A robot hand tilts on a universal joint only as wide as a human wrist. This block is the joint's centre, between a fork on the forearm and a fork on the hand.

All from the centre, where both axes meet at right angles:
- Forearm fork: cheeks at 6.6 mm on each side, carrying a steel pin of 5.98 mm.
- Hand fork: lugs at 6.6 mm on each side, carrying a hardened pin of 3.98 mm, which also passes through the larger pin.
- The smaller pin must stay fixed in this block. The larger one slides in at assembly.
- 13 mm is free above and below; travel is 45° each way on both axes.
- The forearm can twist the hand with 20 N m, all of it through this joint.
- The block's sides rub on the aluminium forks; no greasing.
- 40 a year.

Since the sides slide on aluminium without grease, I make the block of hard-drawn phosphor bronze and leave it uncoated. It is 13 × 13 × 11 mm. That leaves 0.1 mm to each fork face, and its edges sweep a radius of 8.5 mm, inside the 13 mm available.

The two bores cross at the centre. One is reamed to 6 mm for the sliding pin. The other is reamed to 3.95 mm, a 0.03 mm press on the smaller pin, which then locks the larger one too, so the joint needs no clips or screws. Above and below the 6 mm bore 2.5 mm of metal remains.

The twist is the hard case. At 20 N m the smaller pin presses on the mouths of its bore with about 200 MPa, since only 3.5 mm of bronze holds it on each side. Bent 45° about the larger pin, the joint carries 20 / cos 45° = 28 N m, and the pressure rises to about 280 MPa. In hard-drawn bronze that is acceptable as a rare peak, not as a working load, and I would test it first. Milling takes two clampings.

CAD program (FreeCAD, mm):

```python
"""Wrist cross."""

import FreeCAD as App
import Part
from FreeCAD import Vector

DRIVEN = 0.03  # the smaller pin is this much over its bore
RUN = 0.02  # and this much under its nominal size, f7
X = Vector(1, 0, 0)
Y = Vector(0, 1, 0)
FAR = 400

WRIST_CROSS = (13, 13, 11)
WRIST_PIN = 6
WRIST_DOWEL = (4, 22)

cross = Part.makeBox(*WRIST_CROSS, Vector(*WRIST_CROSS) * -0.5)
cross = cross.cut(Part.makeCylinder(WRIST_PIN / 2, 2 * FAR, X * -FAR, X))
cross = cross.cut(Part.makeCylinder((WRIST_DOWEL[0] - RUN - DRIVEN) / 2, 2 * FAR, Y * -FAR, Y))

result = cross
Part.show(result)
```
